Lower half of a toy truck's gearbox. Datum: x from the centre line, y rearward, z up from the floor under the front axle.

All shafts run along x at z 55, where the lid meets the base:

- Motor, y 156.9: 23.8 mm can from x −35.1 to −8.2, end bosses 10 and 6.15 mm.
- 2 mm pins, 28 long, centred on x 6, at y 168.4, 181.6 and 200.8.
- 6 mm axle, y 220, borne out to x ±55; 60 N upward per wheel.

Gears fill x −5.5 to 17.5 and reach 15 mm down. The first gear's hub needs a stop beyond x 4. An arm on the 181.6 pin has a nose 2.4 thick and 10.5 long, x 9.9 to 15, which must stop 41 degrees below rearward.

Chassis: bosses at (−14, 204) and (25.5, 204), z 52.5; ribs with a gap about x 6, 28.4 mm at z 55, tapering 1 degree a side downward; 13.3 mm round slots for the axle's housing at x ±41. Lid screws: (−14, 176), (25.5, 156), (6, 243.5). Lid pegs, 2.5 mm across and 2.3 long: (−14, 190), (25.5, 182). All screws are 2.6 × 8 mm, thread-forming. 100,000 a year.

Gear centres matter most here, so the joint runs through all the shafts and one side of the mould forms every seat. The centres then come from a single piece of steel. ABS shrinks little and evenly, which keeps them true.

With open seats, each shaft can be laid in from above. The pins' seats have 45-degree flanks that lead them in. The motor lies in a cradle and is centred by its two end bosses.

The gear chamber is 16.5 mm deep with 2 mm walls. At 28 mm wide it sits between the chassis ribs with 0.2 mm a side. A rib at x 4.5 holds the first gear, and a sloping block meets the arm's nose at its stop.

Two half-round arms, 13 mm across, close the axle's bearings from below out to x ±55. Their last 19 mm bear, in a 6.2 mm bore; a short land at each chamber wall has the same bore, and between the two it opens to 8.6 mm. The wheels push the axle up into the lid, so these halves carry little. A 2.5 mm rim takes the lid and the chassis screws.

CAD program (build123d, mm):

```python
"""Gearbox base."""

import math
from build123d import *

WALL = 2
DRAFT = 1
FINE_DRAFT = 0.6
PILOT_D, PILOT_DEPTH, CLEAR_D, BOSS_D = 2.1, 20, 3, 5.6
WHEELBASE = 220
WHEEL_R = 55
AXLE_Z = WHEEL_R
DRIVE_D = 6
DRIVE_PLAY = 0.2
BEARING_END, BEARING_LENGTH = 55, 19
MOTOR_PINION = (0.5, 10, 0.3, -5.5, 1.8)
FIRST_WHEEL, FIRST_PINION = (0.5, 36, -0.3, -4.5, -1.5), (0.6, 10, 0.3, -1.5, 3.3)
SECOND_WHEEL, SECOND_PINION = (0.6, 34, -0.3, -0.5, 2.5), (0.6, 10, 0.3, 2.5, 7.2)
IDLER = (0.6, 16, 0, 3.3, 7.2)
THIRD_WHEEL, THIRD_PINION = (0.6, 32, 0, 3.8, 7), (0.8, 12, 0.3, 7, 14)
AXLE_GEAR = (0.8, 36, -0.3, 9.5, 13.5)
GEAR_PIN_D = 2
GEAR_PIN_LENGTH = 28
GEAR_FLOAT = 0.45
CHAMBER, CHAMBER_DEPTH, GEARBOX_RIM = (-6, 18, 152, 237), 16.5, 2.5
MOTOR_FACE = -8.2
MOTOR_D = 23.8
MOTOR_LENGTH = 26.9
MOTOR_NOSE = (6.15, 1.7)
OUTRIGGER_D, MOTOR_END_SEAT = 13, 10.3
ARM_PLATE = (7.7, 9.9)
ARM_SPREAD = 85
ARM_NOSE = 10.5
ARM_NOSE_THICK = 2.4
ARM_STOP_X = 13
IDLER_PLAY = 0.15  # the load draws idler and third gear together by the play of their bores
GEARBOX_SCREWS = [(-14, 176), (25.5, 156), (6, 243.5)]
GEARBOX_TAIL = (GEARBOX_SCREWS[2][0], GEARBOX_SCREWS[2][1] + 4)
GEARBOX_PEGS = [(-14, 190), (25.5, 182)]
GEARBOX_MOUNTS = [(-14, 204), (25.5, 204)]
THIRD_TO_SECOND, FIRST_HUB_END = 19.2, 4


def slope(degrees):
    return math.tan(math.radians(degrees))


def polar(radius, degrees, centre=(0, 0)):
    return centre[0] + radius * math.cos(math.radians(degrees)), centre[1] + radius * math.sin(math.radians(degrees))


def turned(point, degrees, centre=(0, 0)):
    """The point, given from the centre, after a turn about it."""
    return polar(math.hypot(*point), math.degrees(math.atan2(point[1], point[0])) + degrees, centre)


def centres(a, b):
    """The distance at which two gears mesh."""
    return a[0] * ((a[1] + b[1]) / 2 + a[2] + b[2])


REAR_AXLE = (WHEELBASE, AXLE_Z)
THIRD_AXIS = (WHEELBASE - centres(AXLE_GEAR, THIRD_PINION), AXLE_Z)
SECOND_AXIS = (THIRD_AXIS[0] - THIRD_TO_SECOND, AXLE_Z)
FIRST_AXIS = (SECOND_AXIS[0] - centres(SECOND_WHEEL, FIRST_PINION), AXLE_Z)
MOTOR_AXIS = (FIRST_AXIS[0] - centres(FIRST_WHEEL, MOTOR_PINION), AXLE_Z)
ARM_REACH = centres(SECOND_PINION, IDLER) + 0.05
IDLER_TO_THIRD = centres(IDLER, THIRD_WHEEL) + IDLER_PLAY
ARM_ANGLE = math.degrees(math.acos((ARM_REACH**2 + THIRD_TO_SECOND**2 - IDLER_TO_THIRD**2) / (2 * ARM_REACH * THIRD_TO_SECOND)))
ARM_SWING = 2 * (ARM_SPREAD - ARM_ANGLE)
PIN_ENDS = [(CHAMBER[0] + CHAMBER[1] + s * GEAR_PIN_LENGTH) / 2 for s in (-1, 1)]
CUT, KEEP = Mode.SUBTRACT, Mode.INTERSECT


def outline(*corners, inset=0):
    """A face through corners (x, y) or (x, y, radius), its edges moved inward by inset."""
    points, radii = [Vector(*c[:2]) for c in corners], [c[2] if len(c) > 2 else 0 for c in corners]
    if sum(a.cross(b).Z for a, b in zip(points, points[1:] + points[:1])) < 0:
        points, radii = points[::-1], radii[::-1]
    runs = []
    for k, (point, radius) in enumerate(zip(points, radii)):
        come, go = (point - points[k - 1]).normalized(), (points[(k + 1) % len(points)] - point).normalized()
        turn = math.atan2(come.cross(go).Z, come.dot(go))
        inward = Vector(0, 0, 1).cross(come + go).normalized()
        point += inward * (inset / math.cos(turn / 2))
        radius = max(radius - math.copysign(1, turn) * inset, 0) if radius else 0
        leg, rise = radius * abs(math.tan(turn / 2)), radius * (1 / math.cos(turn / 2) - 1)
        runs.append([point - come * leg, point + inward * math.copysign(rise, turn), point + go * leg] if radius else [point])
    edges = []
    for run, following in zip(runs, runs[1:] + runs[:1]):
        if len(run) > 1:
            edges.append(Edge.make_three_point_arc(*run))
        if (run[-1] - following[0]).length > 1e-6:
            edges.append(Edge.make_line(run[-1], following[0]))
    return Face(Wire(edges))


def pad(x0, x1, y0, y1, radius=0, inset=0):
    return outline((x0, y0, radius), (x1, y0, radius), (x1, y1, radius), (x0, y1, radius), inset=inset)


def spot(x, y, width, length, radius=0, inset=0):
    return pad(x - width / 2, x + width / 2, y - length / 2, y + length / 2, radius, inset)


def draw(face, z0, z1, mode=Mode.ADD, draft=DRAFT, on=Plane.XY):
    """Extrudes the face from level z0 to z1, narrowing by the draft."""
    with BuildPart(mode=Mode.PRIVATE) as feature:
        extrude(face, abs(z1 - z0), taper=draft)
    add(on.offset(z0).location * (feature.part if z1 > z0 else feature.part.mirror(Plane.XY)), mode=mode)


def across(face, x0, x1, mode=Mode.ADD, draft=0):
    """Extrudes a side profile (y, z) from x0 to x1."""
    draw(face, x0, x1, mode, draft, Plane.YZ)


def peg(x, y, d, z0, z1, mode=Mode.ADD, draft=0, on=Plane.XY):
    """A round feature, d across at level z0, that widens by the draft toward z1."""
    base = Plane(on.from_local_coords((x, y, z0)), x_dir=on.x_dir, z_dir=on.z_dir * math.copysign(1, z1 - z0))
    height = abs(z1 - z0)
    add(Solid.make_cone(d / 2, d / 2 + height * slope(draft), height, base) if draft else Solid.make_cylinder(d / 2, height, base), mode=mode)


def spin(*corners, mode=Mode.ADD, on=Plane.XY, inset=0):
    """Revolves a profile (radius, height) about the plane's normal."""
    with BuildPart(mode=Mode.PRIVATE) as feature:
        revolve(Plane.XZ.location * outline(*corners, inset=inset), Axis.Z)
    add(on.location * feature.part, mode=mode)


def axis_x(y, z):
    return Plane((0, y, z), x_dir=(0, 1, 0), z_dir=(1, 0, 0))


def pilot(x, y, tip, root):
    """The hole of a screw boss, narrowing from tip to root."""
    peg(x, y, PILOT_D, tip, tip + math.copysign(min(abs(root - tip), PILOT_DEPTH), root - tip), CUT, -FINE_DRAFT)


def cradle_outline(inset):
    return pad(MOTOR_FACE - MOTOR_LENGTH - 0.2, MOTOR_FACE + 0.1, MOTOR_AXIS[0] - MOTOR_D / 2 - 0.1, MOTOR_AXIS[0] + MOTOR_D / 2 + 0.1, inset=inset)


def pin_seat(y, z):
    """A round seat in each shell, whose flanks flare at 45 degrees to lead the pin in."""
    radius = GEAR_PIN_D / 2 + 0.025
    corner = radius * math.sqrt(2)
    return outline((y - corner, z), (y, z - corner, radius), (y + corner, z), (y, z + corner, radius))


def gearbox_half(side, ear_end):
    """The lower (-1) or upper (1) shell: gear chamber, motor cradle and the axle's outriggers."""
    x0, x1, y0, y1 = CHAMBER
    level = lambda depth: AXLE_Z + side * depth
    left, right, (tail_x, tail_y) = GEARBOX_SCREWS[0][0] - 4.5, GEARBOX_SCREWS[1][0] + 4, GEARBOX_TAIL
    with BuildPart(mode=Mode.PRIVATE) as half:
        spin((0, -BEARING_END), (OUTRIGGER_D / 2, 0.1 - BEARING_END), (OUTRIGGER_D / 2, BEARING_END - 0.1), (0, BEARING_END), on=axis_x(*REAR_AXLE))
        split(bisect_by=Plane.XY.offset(AXLE_Z), keep=Keep.TOP if side > 0 else Keep.BOTTOM)
        rim = [
            (left, y0 - 4), (right, y0 - 4, 3), (right, ear_end, 3), (x1 + 4.5, ear_end), (x1 + 4.5, y1 + 4, 2), (tail_x + 4, tail_y, 3),
            (tail_x - 4, tail_y, 3), (x0 - 4.5, y1 + 4, 2), (x0 - 4.5, ear_end), (left, ear_end, 3),
        ]
        draw(outline(*rim), AXLE_Z, level(GEARBOX_RIM))
        with BuildPart() as chamber:
            draw(pad(*CHAMBER, 1, -WALL), AXLE_Z, level(CHAMBER_DEPTH + WALL))
            fillet(chamber.edges().group_by(Axis.Z)[-1 if side > 0 else 0], 2)
        draw(cradle_outline(-WALL), AXLE_Z, level(MOTOR_D / 2 + 0.1 + WALL))
        draw(pad(*CHAMBER, 1), AXLE_Z, level(CHAMBER_DEPTH), CUT)
        draw(cradle_outline(0), AXLE_Z, level(MOTOR_D / 2 + 0.1), CUT)
        # Seats of motor, pins and axle
        peg(*MOTOR_AXIS, MOTOR_NOSE[0] + 0.1, MOTOR_FACE - 1, x0 + 1, CUT, on=Plane.YZ)
        peg(*MOTOR_AXIS, MOTOR_END_SEAT, MOTOR_FACE - MOTOR_LENGTH - 3, MOTOR_FACE - MOTOR_LENGTH + 1, CUT, on=Plane.YZ)
        for axis in (FIRST_AXIS, SECOND_AXIS, THIRD_AXIS):
            across(pin_seat(*axis), PIN_ENDS[0] - 0.3, PIN_ENDS[1] + 0.3, CUT)
        peg(*REAR_AXLE, DRIVE_D + DRIVE_PLAY, -BEARING_END - 1, BEARING_END + 1, CUT, on=Plane.YZ)
        for near, far in ((x0 - 5, BEARING_LENGTH - BEARING_END), (x1 + 5, BEARING_END - BEARING_LENGTH)):
            shift = math.copysign(1, far)
            spin((0, near), (OUTRIGGER_D / 2 - 2.2, near + shift), (OUTRIGGER_D / 2 - 2.2, far - shift), (0, far), mode=CUT, on=axis_x(*REAR_AXLE))
        # Rib that locates the first gear, and stop for the swing arm's nose
        draw(
            pad(FIRST_HUB_END + GEAR_FLOAT - 0.15, x1 + 0.8, FIRST_AXIS[0] - 0.9, FIRST_AXIS[0] + 0.9), level(CHAMBER_DEPTH + 0.5),
            level(GEAR_PIN_D / 2 + 0.2), draft=FINE_DRAFT,
        )
        inner, outer = [turned((r, side * ARM_NOSE_THICK / 2), side * ARM_SWING / 2, SECOND_AXIS) for r in (5.5, ARM_NOSE + 0.5)]
        with BuildPart():
            floor = level(CHAMBER_DEPTH + 0.5)
            across(outline(inner, outer, (outer[0] + 0.3, floor), (inner[0] - 0.3, floor)), ARM_PLATE[1], x1)
            draw(spot(ARM_STOP_X, SECOND_AXIS[0], 2.2, 30), floor, AXLE_Z, KEEP, FINE_DRAFT)
    return half.part


with BuildPart() as base:
    add(gearbox_half(-1, GEARBOX_MOUNTS[0][1] + 4.5))
    for x, y in GEARBOX_SCREWS:
        peg(x, y, BOSS_D, AXLE_Z - 7, AXLE_Z - 1, draft=FINE_DRAFT)
        pilot(x, y, AXLE_Z, AXLE_Z - 7)
    for places, d in ((GEARBOX_MOUNTS, CLEAR_D), (GEARBOX_PEGS, 2.6)):
        for x, y in places:
            peg(x, y, d, AXLE_Z, AXLE_Z - GEARBOX_RIM, CUT)

result = base.part
```
